- Turns one cap driver through a wrap spring that slips when a cap is tight. 96 a machine, 5,760 a year.
- Datum: top face of an acetal block, on the spindle's axis; z up, mm.
- Block: bore 5.03 down to z −9.75, then a well 7.1 wide.
- Spring: z −18.9 to −9.9, free bore 4.76. It must hold on this part and slip on the shaft's 4.97 drum below.
- Shaft: the drum ends square at z −14.45; a 2.46 pilot goes on to z −10.35.
- Driving pinion: axis 6.36 away, 12 teeth, module 0.4, 20°, shift +0.35, z 1.2 to 18.
- Like spindles stand at 9.00 on all sides; a plate lies at z 25.
- Peak torque 0.37 N m if evenly shared, 43 rpm, both ways, greased.

The pinion's distance settles the teeth. With 19, (12 + 19) × 0.4 / 2 + 0.14 of shift makes 6.34, just inside 6.36; 20 teeth would need 6.54. The tip circle of 8.4 leaves 0.6 to the next gear. The peak force is 0.37 / 0.0038 = 97 N, and on 10.5 mm of width that is 97 / (10.5 × 0.4 × 0.3) = 77 MPa.

Below the teeth, a 6.2 mm shoulder rides on the block and keeps them clear of it. The hub, 4.99 across, runs in the acetal and enters the spring. It stretches the spring by 0.23 where the drum stretches it by 0.21, so the slip happens on the drum. It ends square, 0.1 above the drum, so that no coil sinks into the joint. A 2.5 mm hole, 5 deep, takes the pilot.

Blank, hub and hole are turned in one chucking. Hobbing and hardening follow, and the hub is ground.

CAD program (CadQuery, mm):

```python
"""Spindle gear. z counts from the bench under the machine: the block's top face, zero in the brief, lies at z = 235 here."""

import math
import cadquery as cq

BLOCK_Z = 210
BLOCK_T = 25
SPINDLE_GEAR = (0.4, 19, 0)
BACKLASH = 0.02
TOOTH_LEAD = 0.5
GEAR_Z = 236.5
GEAR_W = 10.5
DRUM_D = 5
PILOT_D = 2.5
CLUTCH_WIRE = 0.9
CLUTCH_COILS = 9
CLUTCH_Z = 216.1
CLUTCH_L = (CLUTCH_COILS + 1) * CLUTCH_WIRE
CLUTCH_GAP = 0.1  # drum and hub end square and so close that the coil which crosses their joint can't sink into it


def polar(radius, degrees):
    return radius * math.cos(math.radians(degrees)), radius * math.sin(math.radians(degrees))


def turned(profile):
    """Revolves a profile of (diameter, z) about the z axis."""
    return cq.Workplane("XZ").polyline([(d / 2, z) for d, z in profile]).close().revolve(360, (0, 0, 0), (0, 1, 0))


BLOCK_TOP = BLOCK_Z + BLOCK_T
HUB_END = CLUTCH_Z + (CLUTCH_L + CLUTCH_GAP) / 2  # shaft drum and gear hub meet in the middle of the clutch spring


def tip_d(gear):
    module, teeth, shift = gear
    return module * (teeth + 2 + 2 * shift)


def toothed(blank, gear, start, end):
    """Cuts 20 degree involute teeth into the blank between two heights; a tooth lies on +x."""
    module, teeth, shift = gear
    alpha, pitch = math.radians(20), module * teeth / 2
    base, root, tip = pitch * math.cos(alpha), pitch - module * (1.25 - shift), tip_d(gear) / 2 + 0.02
    involute = lambda r: math.tan(a := math.acos(min(base / r, 1))) - a
    half = lambda r: math.degrees((module * (math.pi / 2 + 2 * shift * math.tan(alpha)) - BACKLASH) / (2 * pitch) + involute(pitch) - involute(r))
    radii = [max(base, root), (max(base, root) + tip) / 2, tip]
    rise, fall = [polar(r, half(r)) for r in radii], [polar(r, 360 / teeth - half(r)) for r in radii]
    floor = [polar(root, 360 / teeth - half(root)), polar(root, half(root))] if base > root else []
    gap = (
        cq.Workplane("XY", origin=(0, 0, start))
        .moveTo(*rise[0])
        .threePointArc(rise[1], rise[2])
        .lineTo(*polar(tip + module, 180 / teeth))
        .lineTo(*fall[2])
        .threePointArc(fall[1], fall[0])
    )
    for point in floor:
        gap = gap.lineTo(*point)
    gap = gap.close().extrude(end - start)
    for k in range(teeth):
        blank = blank.cut(gap.rotate((0, 0, 0), (0, 0, 1), k * 360 / teeth))
    return blank


def chamfered(d, z, way, size=0.3):
    """The end of a profile that starts (way 1) or ends (way -1) at z with a chamfer."""
    return [(0, z), (d - 2 * size, z), (d, z + way * size)][::way]


HUB, GEAR_TOP, PILOT_DEPTH = DRUM_D - 0.01, GEAR_Z + GEAR_W, 5
GEAR_BLANK = [(0, HUB_END), (HUB, HUB_END), (HUB, BLOCK_TOP + 0.05), (6.2, BLOCK_TOP + 0.05), (6.2, GEAR_Z), (tip_d(SPINDLE_GEAR), GEAR_Z),
              *chamfered(tip_d(SPINDLE_GEAR), GEAR_TOP, -1, TOOTH_LEAD)[:2], (3, GEAR_TOP), *chamfered(3, GEAR_TOP + 1.8, -1)]

part = turned(GEAR_BLANK).faces("<Z").workplane(origin=(0, 0, HUB_END)).hole(PILOT_D, PILOT_DEPTH)

result = toothed(part, SPINDLE_GEAR, GEAR_Z, GEAR_TOP)
```
